All six joints of a robot arm use the same brake catch. A solenoid lifts it to free the joint; a spring drops it when power fails.

The datum is the top of a fixed steel bush, z = 0. The bush has a 5 mm bore, 6 mm long, with a 0.4 mm chamfer at its mouth. A star wheel 1.2 mm thick turns from z = 0.5 to 1.7, and its arm tips pass 3 mm from the bush's axis. Dropped, the catch must stop an arm; lifted 2.2 mm, it must let the star run free. Above it hangs the solenoid, its underside at z = 4.7; its plunger is 6 mm across and tapped M3 for 6.5 mm.

The star can arrive at full speed with about 0.2 J. I estimate a peak of 2.2 kN sideways, still to be tested. None of that may reach the solenoid. 24,000 a year.

The blow is sideways and the solenoid must not feel it, so the bush has to hold the pin at every height. A stem 6 mm long does that: lifted by 2.2 mm, it still has 3.8 mm in the bush. Ground to 4.97 mm it slides freely, and the arm tips pass it with 0.5 mm to spare.

The head does the catching. It is 10 mm across, so it overlaps the arms by 2 mm. At 2.2 mm thick it reaches 0.5 mm past the star above and below, but the 0.6 mm chamfer on its top starts 0.1 mm below the star's upper face, so 1.1 of the star's 1.2 mm bears on it. Lifted, it rises 0.5 mm clear of the star and stays 0.3 mm under the solenoid.

The blow acts about 1.5 mm above the bush's supporting edge. That bends the stem with 2,200 × 1.5 / 12 = 275 MPa, so a 0.4 mm radius eases the corner under the head. An M3 stud screws into the plunger.

I turn it from 42CrMo4 bar, harden it to 52 HRC against the star's edge, and grind the stem last, because hardening moves it.

CAD program (FreeCAD, mm):

```python
"""Brake pin."""

import math
import FreeCAD as App
import Part
from FreeCAD import Vector

PIN_STEM_R = 2.5
PIN_HEAD_R = 5
PIN_HEAD_T = 2.2
PIN_STUD = 5
PIN_RELIEF = 1.1
PIN_PLAY = 0.015
BUSH_LENGTH = 6  # guides the pin's stem


def brake_pin_profile():
    """Its stem never leaves the bush, and its head (underside at z = 0) drops between the star's arms. Its stud screws into the solenoid's plunger."""
    stem, neck, top = PIN_STEM_R - PIN_PLAY, PIN_HEAD_T + PIN_RELIEF, PIN_HEAD_T + PIN_STUD
    chamfer, fillet = 0.3, 0.4
    head_chamfer, stud_chamfer = 0.6, 0.4

    start = Vector(stem, 0, -fillet)
    end = Vector(stem + fillet, 0, 0)
    slant = fillet * math.sqrt(0.5)
    middle = Vector(stem + fillet - slant, 0, -fillet + slant)

    outline = Part.makePolygon([
        end,
        Vector(PIN_HEAD_R, 0, 0),
        Vector(PIN_HEAD_R, 0, PIN_HEAD_T - head_chamfer),
        Vector(PIN_HEAD_R - head_chamfer, 0, PIN_HEAD_T),
        Vector(1.1, 0, PIN_HEAD_T),
        Vector(1.1, 0, neck),
        Vector(1.5, 0, neck),
        Vector(1.5, 0, top - stud_chamfer),
        Vector(1.5 - stud_chamfer, 0, top),
        Vector(0, 0, top),
        Vector(0, 0, -BUSH_LENGTH),
        Vector(stem - chamfer, 0, -BUSH_LENGTH),
        Vector(stem, 0, -BUSH_LENGTH + chamfer),
        start,
    ])
    return Part.Wire(outline.Edges + [Part.Arc(start, middle, end).toShape()])


profile = brake_pin_profile()

result = Part.Face(profile).revolve(Vector(0, 0, 0), Vector(0, 0, 1), 360)
Part.show(result)
```
